A padded hip belt has two level straps across the small of the back. This piece ties them together on the left, so that they cannot spread apart when the belt is pulled tight.

Datum: the spine, at the lower strap's centre line.

- The upper strap is 30 mm wide, its centre line 72 mm up. It has a 3 mm hole 15 mm left of the spine.
- The lower strap is 25 mm wide, with a 3 mm hole 103 mm left of the spine, measured along the strap.
- The straps' outer face is flat for 38 mm from the spine, then curves forward at a radius of 149 mm.
- The belt's cap rivets have 3 mm shanks and 9 mm heads, and clamp 2 mm in all, of which the strap takes 1 mm.
- It is pulled by hand and worn against dust and sweat.
- 240 a year.

The piece only ever pulls, and it has to follow a flat and then a curve at a slant, so soft webbing does the job and needs no forming. At 1 mm thick it fills the rivets' 2 mm grip together with the strap.

Unrolled, the holes lie 72 mm apart in height and 88 mm along the back, which puts them √(72² + 88²) = 114 mm apart at a slope of 39 degrees. The blank runs 9 mm past each hole, so 4.5 mm of webbing shows beyond a rivet's head, and comes to 132 mm long.

I make it 20 mm wide. That leaves 5.5 mm on each side of the head and keeps the brace narrower than both straps. It is cut straight across with sealed edges, so the ends cannot fray and need no hem, which would be too thick for the rivet.

The model, in CadQuery:

```python
"""Left lumbar brace.

The origin is the centre of the upper strap's rivet hole, halfway through the webbing, not the brief's datum.
x runs down the brace's flat part toward the lower hole, and z points away from the wearer's back.
"""

from math import atan2, cos, degrees, radians, tan
import cadquery as cq

BELT_R = 148
HIP_CENTRE = 38
PAD_REAR = 65
UPPER_STRAP_Z = 38
LOWER_STRAP_Z = -34
BRACE_W, BRACE_TOP, BRACE_END = 20, 15, 9
WEB_T = 1
CAP_RIVET_SHANK = 3

BRACE_R = BELT_R + 1.5 * WEB_T
BRACE_ARC = radians(90 - PAD_REAR)
BRACE_SLOPE = degrees(atan2(UPPER_STRAP_Z - LOWER_STRAP_Z, BRACE_R * BRACE_ARC + HIP_CENTRE - BRACE_TOP))


def turn(axis, angle):
    return cq.Location((0, 0, 0), axis, angle)


def move(share=1):
    """From the start of the fold to a share of its length."""
    drift = BRACE_R * BRACE_ARC * tan(radians(BRACE_SLOPE))
    return (
        turn((0, 0, 1), -BRACE_SLOPE)
        * cq.Location((0, drift * share, -BRACE_R))
        * turn((0, 1, 0), degrees(BRACE_ARC) * share)
        * cq.Location((0, 0, BRACE_R))
        * turn((0, 0, 1), BRACE_SLOPE)
    )


def brace():
    """Runs from its rivet on the upper strap down round the lumbar panel to its rivet on the lower one."""
    run = (HIP_CENTRE - BRACE_TOP) / cos(radians(BRACE_SLOPE))
    half = BRACE_W / 2
    end = half * tan(radians(BRACE_SLOPE))
    fold = cq.Location((run, 0, 0))
    lower = cq.Plane(fold * move())

    upper_flat = (
        cq.Workplane("XY")
        .polyline([(-BRACE_END, -half), (run - end, -half), (run + end, half), (-BRACE_END, half)])
        .close()
        .extrude(WEB_T / 2, both=True)
    )
    lower_flat = (
        cq.Workplane(lower)
        .polyline([(-end, -half), (BRACE_END, -half), (BRACE_END, half), (end, half)])
        .close()
        .extrude(WEB_T / 2, both=True)
    )

    sections = []
    for k in range(9):
        place = fold * move(k / 8) * turn((0, 0, 1), -BRACE_SLOPE) * turn((0, 1, 0), 90)
        section = cq.Workplane(cq.Plane(place)).rect(WEB_T, BRACE_W / cos(radians(BRACE_SLOPE)))
        sections.append(section.val())
    bend = cq.Workplane(obj=cq.Solid.makeLoft(sections))

    piece = upper_flat.union(bend).union(lower_flat)
    for plane in (cq.Plane.XY(), lower):
        piece = piece.cut(cq.Workplane(plane).circle(CAP_RIVET_SHANK / 2).extrude(WEB_T, both=True))
    return piece


result = brace()
```
